- Centres a reducer's output on the cheek of a cast aluminium robot wrist, and closes the hole in that cheek.
- Datum: the cheek's outer seat.
  - cheek: 76 mm bore, 30 deep, through to the reducer
  - reducer: steel, with a 70 mm centring recess, 4 deep, starting at 30
- On the outer seat, twelve 20 mm washers on a 100 circle leave 80 mm free in the middle.
- Twelve screws and two pins carry the torque; this part only sets the centre.
- The reducer's hollow middle, with oil, opens toward it. Outside are dust and oven heat.
- It stays in place for life; 400 needed yearly.

One plug that fits both bores does both jobs. It is turned from 6061 bar, so it grows with the aluminium cheek and stays tight when warm.

The body is 76.08 across for the 76 bore: a press fit that needs no screws and leaves no gap for oil. Its nose steps down to 69.94, 0.06 loose in the reducer's recess, because the two parts must slide together. The nose enters 3 of the 4 mm, so it never bottoms.

Outside, a collar of 79.5, 8 thick, stops on the cheek's seat and sets the depth. It fits inside the ring of washers with 0.25 to spare.

The inside is bored to 60, open toward the reducer, since a centring ring needs no core. The closed end is the lid.

The part in build123d (millimetres):

```python
"""Centring cap."""

import math
from collections import namedtuple
from build123d import *

PILOT_PLAY = 0.06
SLIP = 0.03
PRESS = 0.02
LEAD = 0.8  # lead-in chamfer of bores and spigots
PITCH = {3: 0.5, 4: 0.7, 5: 0.8, 6: 1, 8: 1.25, 10: 1.5, 12: 1.75, 16: 2, 20: 2.5, 24: 3}
START_DRILL = 11  # leaves its point in the floor of a turned recess
FLAT_R = 8.5  # corners that the end mill leaves
GEAR_CENTRING = 70
CHEEK_BORE = 76
PULLEY_D = {45: 70.4, 50: 78.35}  # AT5 pulleys to ISO 17396, by their teeth
GROOVE_DEEP, GROOVE_FLOOR = 1.1, 2.7  # the belt's teeth bear on the floor
HOB_MODULE, HOB_ANGLE = 1.5, 20  # the flanks stand at 52 degrees for AT5's 50
SPLINE_W = 4
SPLINE_ANGLES = (45, 135, 225, 315)
Round = namedtuple("Round", "outside inside", defaults=[()])
CENTRING_CAP = Round([(GEAR_CENTRING - PILOT_PLAY, -33, -29), (CHEEK_BORE + 4 * PRESS, -29, 0), (79.5, 0, 8)], [(60, -33, 0)])


def polar(r, angle):
    return r * math.cos(math.radians(angle)), r * math.sin(math.radians(angle))


def corners(w, h):
    return [(w / 2, h / 2), (-w / 2, h / 2), (-w / 2, -h / 2), (w / 2, -h / 2)]


Seat = namedtuple("Seat", "name plane d reach clear boss mouth points", defaults=[0, 0, 0, [(0, 0)]])
Flat = namedtuple("Flat", "name plane w h reach r", defaults=[FLAT_R])
Drilled = namedtuple("Drilled", "name plane points d depth reamed deeper", defaults=[False, 1])  # deeper: the drill than the reamer
Tapped = namedtuple("Tapped", "name plane points d depth through pitch", defaults=[False, None])
MIDDLE = [(0, 0)]


def outline(points):
    """A face through corners (u, v), or (u, v, radius) where the corner is rounded."""
    spots, stops, edges = [Vector(p[0], p[1]) for p in points], [], []
    for k, here in enumerate(spots):
        r = points[k][2] if len(points[k]) > 2 else 0
        back, ahead = (spots[k - 1] - here).normalized(), (spots[(k + 1) % len(spots)] - here).normalized()
        half = math.radians(back.get_angle(ahead)) / 2
        stops.append((here + back * (r / math.tan(half)), here + (back + ahead).normalized() * (r / math.sin(half) - r), here + ahead * (r / math.tan(half))) if r else (here,))
    for k, stop in enumerate(stops):
        edges.append(Edge.make_line(stops[k - 1][-1], stop[0]))
        if len(stop) > 1:
            edges.append(Edge.make_three_point_arc(*stop))
    return Face(Wire(edges))


def tangents(circles):
    """For circles (u, v, r) in counter-clockwise order: the angles at which a band round them meets and leaves each."""
    leave = [math.degrees(math.atan2(b[1] - a[1], b[0] - a[0]) - math.acos((a[2] - b[2]) / math.dist(a[:2], b[:2]))) for a, b in zip(circles, [*circles[1:], circles[0]])]
    return [(leave[k - 1], leave[k - 1] + (leave[k] - leave[k - 1]) % 360) for k in range(len(circles))]


def hull(circles, grow=0):
    """The face that a band round the circles encloses."""
    arcs = [[Vector(u, v) + Vector(*polar(r + grow, a)) for a in (start, (start + end) / 2, end)] for (u, v, r), (start, end) in zip(circles, tangents(circles))]
    return Face(Wire([edge for k, arc in enumerate(arcs) for edge in (Edge.make_line(arcs[k - 1][2], arc[0]), Edge.make_three_point_arc(*arc))]))


def oblong(w, h, r):
    return hull([(u, v, r) for u, v in dict.fromkeys(corners(w - 2 * r, h - 2 * r))])


def spun(profile, plane=Plane.XY):
    """A profile of (radius, height) revolved about the plane's normal."""
    return Solid.revolve(Plane.XZ * outline(profile), 360, Axis.Z).transform_shape(plane.reverse_transform)


def prism(face, plane, length):
    return Solid.extrude(plane * face, plane.z_dir * length)


def first_drill(cut):
    """Diameter and depth to which a hole is drilled before it is tapped or reamed."""
    if isinstance(cut, Drilled):
        return (round(cut.d - 0.3, 1) if cut.d <= 13 else round(2 * cut.d - 1) / 2, cut.depth + cut.deeper) if cut.reamed else (cut.d, cut.depth)
    pitch = cut.pitch or PITCH[cut.d]
    return round(cut.d - pitch + 0.001, 1), cut.depth + (0 if cut.through else 3 * pitch)


def cutter(cut):
    """What one seat, flat or hole takes away, about the origin."""
    if isinstance(cut, Flat):
        return prism(oblong(cut.w, cut.h, cut.r), Plane.XY, cut.reach)
    r = cut.d / 2
    if isinstance(cut, Seat):
        b, top = cut.boss / 2, cut.reach + 0.01
        wall = [(r, cut.mouth - LEAD), (r + LEAD, cut.mouth), (r + LEAD, top)] if cut.mouth and not b else [(r, top)]
        island = [(b - LEAD, top), (b - LEAD, cut.mouth), (b, cut.mouth - LEAD)] if cut.mouth and b else [(b, top)]
        return spun([(b, 0), (r, 0), *wall, *island])
    if isinstance(cut, Drilled) and not cut.reamed:
        return spun([(0, 0.5), (0, -cut.depth - 0.6 * r * (cut.d <= 25)), (r, -cut.depth), (r, 0.5)])
    core, deep = first_drill(cut)
    return spun([(0, 0.5), (0, -deep - 0.3 * core), *[(core / 2, -deep)] * (deep > cut.depth), (core / 2, -cut.depth), (r, -cut.depth), (r, 0.5)])


def machine(cuts):
    """Takes seats, flats and holes out of the part that is being built."""
    for kinds in ((Seat, Flat), (Drilled, Tapped)):
        tools = [(cut, cutter(cut)) for cut in cuts if isinstance(cut, kinds)]
        if tools:
            add([cut.plane.location * Pos(u, v) * tool for cut, tool in tools for u, v in getattr(cut, "points", MIDDLE)], mode=Mode.SUBTRACT, clean=False)


def contour(steps, side, edge=0.5):
    """(radius, z) along turned steps, with their outer corners chamfered; a cone joins two steps that lie apart. side: 1 outside, -1 in a bore."""
    points = []
    for k, (d, start, end) in enumerate(steps):
        for z, way, other in ((start, 1, k - 1), (end, -1, k + 1)):
            rise, cone = (side * (d - steps[other][0]) / 2, z not in steps[other][1:]) if 0 <= other < len(steps) else (1, False)
            if rise:
                points += [(d / 2 - side * edge, z), (d / 2, z + way * edge)][::way] if rise > edge and not cone else [(d / 2, z)]
    return points


def bore_contour(piece):
    """The bore of a turned piece; a blind one starts at the low end."""
    (_, start, _), (_, _, end) = piece.outside[0], piece.outside[-1]
    if not piece.inside:
        return [(0, start), (0, end)]
    d, _, floor = piece.inside[-1]
    return contour(piece.inside, -1) if floor == end else contour(piece.inside, -1)[:-2] + [(d / 2, floor), (START_DRILL / 2, floor), (0, floor + 0.3 * START_DRILL), (0, end)]


def half_section(piece):
    return Plane.XZ * outline(contour(piece.outside, 1) + bore_contour(piece)[::-1])


def groove_angle(teeth, r):
    """Half the angle of a pulley's groove, at a radius."""
    floor, base = PULLEY_D[teeth] / 2 - GROOVE_DEEP, HOB_MODULE * teeth / 2 * math.cos(math.radians(HOB_ANGLE))
    involute = lambda r: math.tan(math.acos(base / r)) - math.acos(base / r)
    return math.degrees(GROOVE_FLOOR / 2 / floor + involute(r) - involute(floor))


def belt_grooves(teeth):
    """One lies on +X."""
    radii = [PULLEY_D[teeth] / 2 + rise for rise in (-GROOVE_DEEP, -GROOVE_DEEP / 2, 0.2)]
    left, right = ([polar(r, side * groove_angle(teeth, r)) for r in radii] for side in (1, -1))
    groove = Face(Wire([Edge.make_three_point_arc(*right), Edge.make_line(right[2], left[2]), Edge.make_three_point_arc(*left[::-1]), Edge.make_line(left[0], right[0])]))
    return [Rot(0, 0, k * 360 / teeth) * groove for k in range(teeth)]


def toothed(piece):
    """Teeth, from and to of a pulley."""
    d, start, end = max(piece.outside)
    return next(teeth for teeth, size in PULLEY_D.items() if size == d), start, end


def cut_teeth(piece):
    teeth, start, end = toothed(piece)
    extrude([Pos(0, 0, start) * groove for groove in belt_grooves(teeth)], end - start, dir=(0, 0, 1), mode=Mode.SUBTRACT)


def cut_groove(d, start, end):
    add(ring(d, 2 * d, start, end), mode=Mode.SUBTRACT)


def spline_bore(d):
    """What the broach takes out of a hub, which then centres on the shaft's outside."""
    return (Face(Wire.make_circle((d + SLIP) / 2)) - [Rot(0, 0, a) * Pos(d / 2, 0) * outline(corners(4, SPLINE_W - SLIP)) for a in SPLINE_ANGLES]).faces()[0]


def cut_spline_bore(d, start, end):
    add(prism(spline_bore(d), Plane.XY.offset(start), end - start), mode=Mode.SUBTRACT)


def hub_spline(piece):
    """Shaft, from and to of the broach that goes through a hub's narrowest bore."""
    return min(piece.inside)[0] + 2, piece.inside[0][1], piece.inside[-1][2]


def keyway_top(shaft, key):
    return shaft / 2 + (2.3 if key < 8 else 3.3)  # DIN 6885


def cut_keyway(shaft, key, start, end):
    top = keyway_top(shaft, key)
    add(prism(outline([(0, -key / 2), (top, -key / 2), (top, key / 2), (0, key / 2)]), Plane.XY.offset(start), end - start), mode=Mode.SUBTRACT)


def ring(bore, d, start, end):
    return spun([(bore / 2, start), (d / 2, start), (d / 2, end), (bore / 2, end)])


piece = CENTRING_CAP
cuts = ()
teeth = False
keyway = None
grooves = ()
inner_grooves = ()
splined_bore = False

with BuildPart() as made:
    revolve(half_section(piece), Axis.Z)
    if teeth:
        cut_teeth(piece)
    if keyway:
        cut_keyway(*keyway)
    if splined_bore:
        cut_spline_bore(*hub_spline(piece))
    for size in grooves:
        cut_groove(*size)
    for size in inner_grooves:
        add(ring(0, *size), mode=Mode.SUBTRACT)
    machine(cuts)

result = made.part
```
